When power fails, a robot joint's motor shaft must be caught within about a quarter turn by a pin that springs up parallel to it, and this is the piece on the shaft that the pin catches. It is clamped between two friction linings, 42 mm outside, on a hub neck of 27.94 mm, and slips there at 1.5 to 2.6 N m; the pin is 8 mm thick, stands 32 mm from the shaft's axis and rises 2.2 mm past the piece's lower face, and when withdrawn leaves only a 2.5 mm stem in the way. The first blow from full speed is estimated at 4 kN, and 60 pieces a year are needed.

The pin's body reaches in to 28 mm from the axis, and its stem only to 30.75 mm. Arms that end at 30 mm are therefore caught by the body with 2 mm of overlap, and pass the stem with 0.75 mm to spare.

Four arms put a stop in every quarter turn. More would leave the pin less time to rise between them.

The plate is 2 mm thick, so the pin covers its whole edge. Each arm is 8 mm wide and stands on a 48 mm disc. A 4 kN blow about 5 mm out from the root gives 4,000 x 5 / 21.3 = 940 MPa. Mild steel would fold, so it is spring steel, laser-cut and tumbled. Radii of 2 mm at the roots ease the corner.

The 28.3 mm bore turns freely on the neck, so only the linings set the slip torque.

The part in CadQuery (millimetres):

```python
"""Large brake star."""

from math import hypot
import cadquery as cq

STAR_ARMS = 4
catch_angle, catch_d = -50, 8
neck_d = 28
star_d, star_root, star = 60, 48, 2

blank = (
    cq.Workplane("XY")
    .circle(star_root / 2)
    .extrude(star)
    .polarArray(star_root / 2, catch_angle + 180 / STAR_ARMS, 360, STAR_ARMS)
    .rect(star_d / 2, catch_d)
    .extrude(star)
    .intersect(cq.Workplane("XY").circle(star_d / 2).extrude(star))
)
for d, radius in ((star_root, 2), (star_d, 0.5)):
    blank = (
        blank.edges("|Z")
        .filter(lambda e: abs(hypot(e.Center().x, e.Center().y) - d / 2) < 0.01 and abs(e.Center().y) > 0.01)
        .fillet(radius)
    )

result = blank.cut(cq.Workplane("XY").circle(neck_d / 2 + 0.15).extrude(star))
```
